- A belt drives the rear wheel of a small combat robot and pulls its axle towards the gearmotor. This piece keeps the two apart, so that the belt stays tight.
- Datum: the rear axle's centre on the body's flat side; distances forward, down and outward, in mm.
- Axle: 6 mm diameter, standing square out of the body.
- Gearmotor: held by a 1.5 thick plate on the body's side. The nearest screw, 2.9 mm thread-forming, is 32.2 forward and 6.4 down. The plate's ear there has a 3.6 radius and slides 0.5 each way.
- The wheel's thrust shim, 12 outside diameter, bears on this piece 4 from the body's side.
- Load: 23 N of net belt pull at the motor's limit, plus the belt's set tension.
- Yearly need: three for this side.

The belt loads this piece as a strut, in compression between axle and screw. It is a flat link, 4 mm thick as the shim's position asks, with a 10.5 mm radius round the axle. That gives the 12 mm shim a full face.

The axle's hole is 6.1 mm, close enough to hold the centre distance and loose enough to slide on. Printed holes tend to come out a little small, so a 6.1 mm drill is run through it. The screw's hole is 3.2 mm.

At the front the link steps over the gearmotor's plate. The step is 1.5 mm deep and reaches 4.3 mm behind the screw: the ear's radius, its 0.5 mm of travel and 0.2 mm of air. One screw then clamps link and plate together once the belt is set. The 2.5 mm left beside the hole has a section of at least 4.8 x 2.5 = 12 mm². To keep its slack run taut, the belt is set to about 12 N in each run, half the net pull. Counted in full on top of the 23 N, that makes 47 N, or 3.9 MPa. The load passes over at the plate's face, 1.25 mm off the middle of this section, and so bends it too: 47 x 1.25 / (4.8 x 2.5² / 6) = 12 MPa. Together that is at most 16 MPa.

PA12 has a strength of about 45 MPa, nearly three times that stress, and is ample. It is powder-printed with the axle's hole upright, to keep it round.

The part in CadQuery (millimetres):

```python
"""Left brace.

It is drawn in the robot's place: the rear axle's centre on the body's side is at (164.7, -62, 32).
Forward is -x, down is -z and outward is -y.
"""

from math import asin, atan2, cos, dist, pi, sin
import cadquery as cq

GAP = 0.2  # between a print and its neighbour
TAKE_UP = 0.5  # each way, in the slots that tension a drive belt
SMALL_CLEAR = 3.2
BODY_Y = 62
DRIVE_X, DRIVE_Z = 116.5, 19.3
MOUNT_T, MOUNT_EAR, MOUNT_EAR_R = 1.5, (16, 6.3), 3.6
REAR_X = 164.7
REAR_D = 64
BRACE_T, BRACE_R = 4, 10.5
REAR_AXLE_D = 6
REAR_Z = REAR_D / 2


class Loop:
    """A taut line, anticlockwise round circles (x, y, r); a circle with a negative r presses on it from outside."""

    def __init__(self, wheels):
        self.wheels = wheels
        runs = list(zip(wheels, wheels[1:] + wheels[:1]))
        leaves = [atan2(b[1] - a[1], b[0] - a[0]) - asin((b[2] - a[2]) / dist(a[:2], b[:2])) - pi / 2 for a, b in runs]
        self.meets = leaves[-1:] + leaves[:-1]
        self.wraps = [(out - on) % (2 * pi) - 2 * pi * (w[2] < 0) for w, on, out in zip(wheels, self.meets, leaves)]

    def on_wheel(self, i, angle):
        x, y, r = self.wheels[i]
        return x + r * cos(angle), y + r * sin(angle)

    def outline(self, workplane):
        line = workplane.moveTo(*self.on_wheel(0, self.meets[0]))
        for i, (on, wrap) in enumerate(zip(self.meets, self.wraps)):
            if i > 0:
                line = line.lineTo(*self.on_wheel(i, on))
            line = line.threePointArc(self.on_wheel(i, on + wrap / 2), self.on_wheel(i, on + wrap))
        return line.close()


MOUNT_SCREWS = [(DRIVE_X + i * MOUNT_EAR[0], DRIVE_Z + k * MOUNT_EAR[1]) for i, k in ((-1, 1), (-1, -1), (1, 1), (1, -1))]


def make_left_brace():
    """Ties the rear axle to the gearbox plate, so that the belt keeps its tension."""
    x, z = MOUNT_SCREWS[2]
    loop = Loop([(x, z, 4), (x, DRIVE_Z + 1, 4), (REAR_X, REAR_Z, BRACE_R)])
    brace = (
        loop.outline(cq.Workplane("XZ").workplane(offset=BODY_Y))
        .moveTo(x, z)
        .circle(SMALL_CLEAR / 2)
        .moveTo(REAR_X, REAR_Z)
        .circle(REAR_AXLE_D / 2 + 0.05)
        .extrude(BRACE_T)
    )
    step = cq.Workplane(  # step over the plate
        "XY", origin=(x + MOUNT_EAR_R + TAKE_UP + GAP - 12, -BODY_Y - MOUNT_T, DRIVE_Z)
    ).box(12, MOUNT_T, 30, centered=(False, False, True))
    return brace.cut(step)


result = make_left_brace()
```
